A 500 mm wide belt climbs at 41° and has to slide on something between two knees. Please design that surface.

Measure s up the slope from the lower knee's corner. The belt leaves the last hold-down wheel at s = 68. At the upper end it passes onto a roller, whose surface at this level begins at s = 3,728. The side rails' flanges leave 532 between them, open from above. Seven cross ties carry the piece, with fixing points at s = 170 and every 560 after that, 256 each side of the middle. Their tops lie 2 below the belt's back. The belt has a spliced joint, which must not catch, and nothing may rise above the surface.

Up to 45 kg of goods lie on this stretch, with 8 kg of belt. It runs dry, two shifts a day. One per conveyor, 60 a year.

The gap between ties and belt fixes the thickness at 2 mm, so the question is whether that is stiff enough. Square to the slope, goods, belt and the sheet's own 30 kg press with 83 × 9.81 × cos 41° = 610 N, or 0.17 N/mm. A strip 528 wide on ties 560 apart would sag 2.9 mm if each span stood alone; one continuous sheet sags less.

I use galvanised sheet, because a belt sliding on paint would wear it off. Laser and one fold make it. At 528 wide it drops between the flanges with 2 to spare each side.

It runs from s = 85 to 3,705, clear of the wheel's contact line and 23 short of the roller. The first 20 mm are turned down by 15°, so that the belt's back and its splice ride up onto the sheet. Fourteen 5 mm holes take flush press-in studs, which leave the surface smooth.

The part in FreeCAD (millimetres):

```python
"""Incline bed."""

import math

import FreeCAD as App
import Part
from FreeCAD import Vector

NEAR, FAR = -1, 1
SIDES = (NEAR, FAR)
INCLINE_TIES = [170 + 560 * k for k in range(7)]
BED_W, BED_T = 528, 2  # a bed drops in between the rails' flanges
BED_STUD_X = 256
BED_LIP, BED_LIP_ANGLE = 20, 15  # turned down where the belt runs on
CORNER_R = 5  # of the sheet's four corners
INCLINE_BED = (85, 3705)
CLINCH_STUD_D = 5


def sheet_corners(sheet, t):
    """The corners of a folded sheet's blank: the edges that run through its thickness."""
    return [e for e in sheet.Edges if isinstance(e.Curve, Part.Line) and math.isclose(e.Length, t, abs_tol=1e-6)]


span = INCLINE_BED
ties = INCLINE_TIES

start, end = span
x = -BED_W / 2
lip_angle = math.radians(BED_LIP_ANGLE)

# Section of folded sheet; the inside radius is one thickness
inside_r, outside_r = BED_T, 2 * BED_T
bend = Vector(x, start + BED_LIP + inside_r * math.tan(lip_angle / 2), -inside_r)
lip_normal = Vector(0, -math.sin(lip_angle), math.cos(lip_angle))
mid_normal = Vector(0, -math.sin(lip_angle / 2), math.cos(lip_angle / 2))
up = Vector(0, 0, 1)

lip_bottom = Vector(x, start, -BED_LIP * math.tan(lip_angle))
lip_top = lip_bottom + lip_normal * BED_T
end_bottom = Vector(x, end, 0)
end_top = Vector(x, end, BED_T)
inside = [bend + n * inside_r for n in (lip_normal, mid_normal, up)]
outside = [bend + n * outside_r for n in (up, mid_normal, lip_normal)]

section = Part.Wire([
    Part.LineSegment(lip_bottom, inside[0]).toShape(),
    Part.Arc(*inside).toShape(),
    Part.LineSegment(inside[2], end_bottom).toShape(),
    Part.LineSegment(end_bottom, end_top).toShape(),
    Part.LineSegment(end_top, outside[0]).toShape(),
    Part.Arc(*outside).toShape(),
    Part.LineSegment(outside[2], lip_top).toShape(),
    Part.LineSegment(lip_top, lip_bottom).toShape(),
])

sheet = Part.Face(section).extrude(Vector(BED_W, 0, 0))
sheet = sheet.makeFillet(CORNER_R, sheet_corners(sheet, BED_T))
holes = [
    Part.makeCylinder(CLINCH_STUD_D / 2, 3 * BED_T, Vector(side * BED_STUD_X, s, -BED_T))
    for side in SIDES
    for s in ties
]
sheet = sheet.cut(holes)

result = sheet
Part.show(result)
```
